Design the wall that parts a vehicle's battery bay from its drive bay. 40 a year.

Datum: centre line, and the top of the frame; x to the right, z up, in mm. The wall lies against the rear faces of two steel posts, 60 wide, centred at x ±690. The deck starts at z 403.

It must let past two cable ducts, 40 × 40, centred at x ±640, z 288 to 328. It carries:
- a battery connector at x −430, z 310: body 38 across, M4 screws 60 apart sideways;
- an isolator at x −540, z 170: M4 screws 39 above and below;
- a brake-release lever at x −615, z 170: M4 screws 57 above and below, hand pull 200 N;
- the rear part of a cable shelf, underside at z 366, borne from x −470 to 130 and held by M5 screws at x −413 and 83, 17 behind the posts' faces; the shelf crosses the wall as far as x 194 and ends 120 behind those faces.

The wall is one 2 mm S235 sheet, laser-cut with all its holes and welded to the posts. At 1,400 wide it laps each post by 40 mm, enough for a fillet weld along its edge. The battery does not lean on it, so 2 mm is enough. The 200 N pull at the lever acts only 45 mm from a post.

The duct openings run out at the top edge, so the ducts can be laid in from above after welding. They leave 4 mm below each duct and 3 to 5 mm beside it.

The wall itself stops at 355 mm. Only between x −470 and 130 does it rise to 366 and fold back into a ledge for the shelf. The fold stiffens the top edge as well. Two 6 mm holes in the ledge have weld nuts underneath, so the shelf can be screwed down from above by one person.

The part in CadQuery (millimetres):

```python
"""Bulkhead. x points right and y up from the frame's top (the brief's z); z points toward the posts, which touch the face at z = SKIN.

The heights among the constants count from the floor, FRAME_TOP below the frame's top.
"""

import cadquery as cq

SKIN = 2
RAIL_W = 60
RAIL_H = 120
FRAME_X = 720
FRAME_Z = 40
FRAME_TOP = FRAME_Z + RAIL_H
INNER_X = FRAME_X - RAIL_W
RAIL_X = FRAME_X - RAIL_W / 2
CROSS_Y = (590, 1490)
POST = 60
BULKHEAD_Y, BULKHEAD_TOP, PLUG_X, PLUG_Z, PLUG_SCREWS = CROSS_Y[0] + POST / 2, 515, -430, 470, 60
ISOLATOR_X, LEVER_X, ISOLATOR_Z = -540, -615, 330  # within a hand's reach once the left cover is off
DUCT_W = 40
DUCT_Z = 448
SHELF_Z = 526
SHELF_X = (-470, 130)
SHELF_LEDGE = 30
CHAIN_PITCH = 12.7
LOOP_SPAN = 13
ROLLER_PITCH = LOOP_SPAN * CHAIN_PITCH
LEDGE_SCREWS = [(k * ROLLER_PITCH, BULKHEAD_Y + SKIN + SHELF_LEDGE / 2) for k in (-2.5, 0.5)]  # the cable shelf's, reached between the rollers
DEVICES = {  # wide, high, deep, terminals
    "isolator": (50, 64, 46, 2),
    "brake lever": (44, 100, 30, 2),
}
CLEAR = {3: 3.4, 4: 4.5, 5: 5.5, 6: 6.6, 8: 9, 10: 11, 12: 13.5, 14: 15.5, 16: 17.5, 20: 21}
SIDES = (-1, 1)


def device_screws(kind):
    w, h = DEVICES[kind][:2]
    return [(u, s * (h / 2 + 7)) for u in ((8 - w / 2, w / 2 - 8) if w > 100 else (0,)) for s in SIDES]


(left, right), high = SHELF_X, SHELF_Z - FRAME_TOP
plug_screws = [(PLUG_X + s * PLUG_SCREWS / 2, PLUG_Z - FRAME_TOP) for s in SIDES]
switch_screws = [
    (x + u, ISOLATOR_Z - FRAME_TOP + v)
    for x, kind in ((ISOLATOR_X, "isolator"), (LEVER_X, "brake lever"))
    for u, v in device_screws(kind)
]

wall = (
    cq.Workplane("XY")
    .rect(2 * (RAIL_X + 10), BULKHEAD_TOP - FRAME_TOP, centered=(True, False))
    .pushPoints([(PLUG_X, PLUG_Z - FRAME_TOP)])
    .circle(40 / 2)
    .pushPoints(plug_screws + switch_screws)
    .circle(CLEAR[4] / 2)
    .extrude(SKIN)
)
duct_notches = (
    cq.Workplane("XY")
    .pushPoints([(s * (INNER_X - DUCT_W / 2 - 1), DUCT_Z - FRAME_TOP - 4) for s in SIDES])
    .rect(DUCT_W + 8, 3 * DUCT_W, centered=(True, False))
    .extrude(SKIN)
)

# carries the cable shelf
ledge = (
    cq.Workplane("YZ", origin=(left, 0, 0))
    .moveTo(high, -SHELF_LEDGE)
    .lineTo(high, -SKIN)
    .tangentArcPoint((-2 * SKIN, 2 * SKIN))
    .lineTo(high - SHELF_LEDGE, SKIN)
    .lineTo(high - SHELF_LEDGE, 0)
    .lineTo(high - 2 * SKIN, 0)
    .tangentArcPoint((SKIN, -SKIN))
    .lineTo(high - SKIN, -SHELF_LEDGE)
    .close()
    .extrude(right - left)
)
ledge_holes = (
    cq.Workplane("XZ", origin=(0, high, 0))
    .pushPoints([(x, BULKHEAD_Y + SKIN - y) for x, y in LEDGE_SCREWS])
    .circle(6 / 2)
    .extrude(SKIN)
)

result = wall.cut(duct_notches).union(ledge).cut(ledge_holes)
```
